Please design the bracket that carries an operator's console through the thin deck of a driverless forklift. Two stand side by side, 224 mm apart, so we need 240 a year.

Datum is the front face of a 25 mm steel bulkhead, to which the bracket is welded. The deck's underside meets that face 1,001 mm above the floor and falls forward at 2.8°. The deck is 2 mm sheet and must rest on the bracket. The console's foot stands on the deck and ends 206 mm ahead of the bulkhead. Its two M6 screws per bracket enter square to the deck, 93 and 183 mm ahead of the bulkhead, and reach 13 mm below the sheet.

A person may push the console with 500 N, 380 mm above the deck, in any direction. A cover sheet stands 260 mm ahead of the bulkhead. Indoors, painted with the frame.

The push makes 500 x 0.38 = 190 N m. Sideways, the pair takes it as 190 / 0.224 = 850 N up on one bracket and down on the other, 138 mm from the bulkhead.

A plate on edge does this with one cut outline and no fold. I take 12 mm S355, laser-cut. It is 39 mm high at the root and 29 mm at the front, because its top follows the deck's slope and its lower edge is level. At the root, 850 x 138 = 117 N m over 12 x 39² / 6 gives 38 MPa. The side force itself, 250 N a bracket, adds 37 MPa across the plate's thickness.

The plate is 210 mm long, so it supports the console's foot right to its front edge and stays 50 mm short of the cover.

The screws go straight into the top edge. The threads are M6, 14 mm deep and square to the slope, with 3 mm of steel on either side. They are drilled in a jig before welding, so no nuts have to be held under the deck.

CAD program (FreeCAD, mm):

```python
"""Console bracket. Carries the console through the deck.

In the finished part x runs forward, with the bulkhead's front face at x = -460; y is the height above the floor, and z runs through the plate's thickness.
"""

import FreeCAD as App
import Part
from FreeCAD import Vector
from math import cos, radians, tan

PITCH = {3: 0.5, 4: 0.7, 5: 0.8, 6: 1, 8: 1.25, 10: 1.5, 12: 1.75, 16: 2, 20: 2.5, 24: 3}
TAP_DRILL = {3: 2.5, 4: 3.3, 5: 4.2, 6: 5, 8: 6.8, 10: 8.5, 12: 10.2, 16: 14, 20: 17.5, 24: 21}
SKIN = 2
DECK_REAR_X = -1337
DECK_Z = 1046
DECK_FALL = 2.8
PLATE = 25
FRONT_X = -485
NOSE_X = FRONT_X + PLATE
CONSOLE_AT = (-322, 290)
CONSOLE_BRACKET = (-250, 962, 12)
CONSOLE_SCREWS = [(x, y) for x in (-45, 45) for y in (-112, 112)]


def deck_z(x):
    return DECK_Z - (x - DECK_REAR_X) * tan(radians(DECK_FALL))


def tapped(size, at, way, depth):
    """A blind thread, with its tap drill three pitches deeper."""
    core, deep = TAP_DRILL[size] / 2, depth + 3 * PITCH[size]
    thread = Part.makeCylinder(size / 2, depth + 0.5, at - way * 0.5, way)
    drill = Part.makeCylinder(core, deep, at, way)
    point = Part.makeCone(core, 0, core / tan(radians(59)), at + way * deep, way)
    return thread.fuse([drill, point])


front, low, t = CONSOLE_BRACKET
sink = SKIN / cos(radians(DECK_FALL))
corners = [
    Vector(NOSE_X, low, 0),
    Vector(front, low, 0),
    Vector(front, deck_z(front) - sink, 0),
    Vector(NOSE_X, deck_z(NOSE_X) - sink, 0),
]
part = Part.Face(Part.makePolygon(corners + corners[:1])).extrude(Vector(0, 0, t))

on_deck = App.Placement(
    Vector(CONSOLE_AT[0], deck_z(CONSOLE_AT[0]), t / 2),
    App.Rotation(Vector(0, 0, 1), -DECK_FALL),
)
down = on_deck.Rotation.multVec(Vector(0, -1, 0))
for x, _ in CONSOLE_SCREWS[::2]:
    seat = on_deck.multVec(Vector(x, -SKIN, 0))
    part = part.cut(tapped(6, seat, down, 14))

result = part.removeSplitter()
Part.show(result)
```
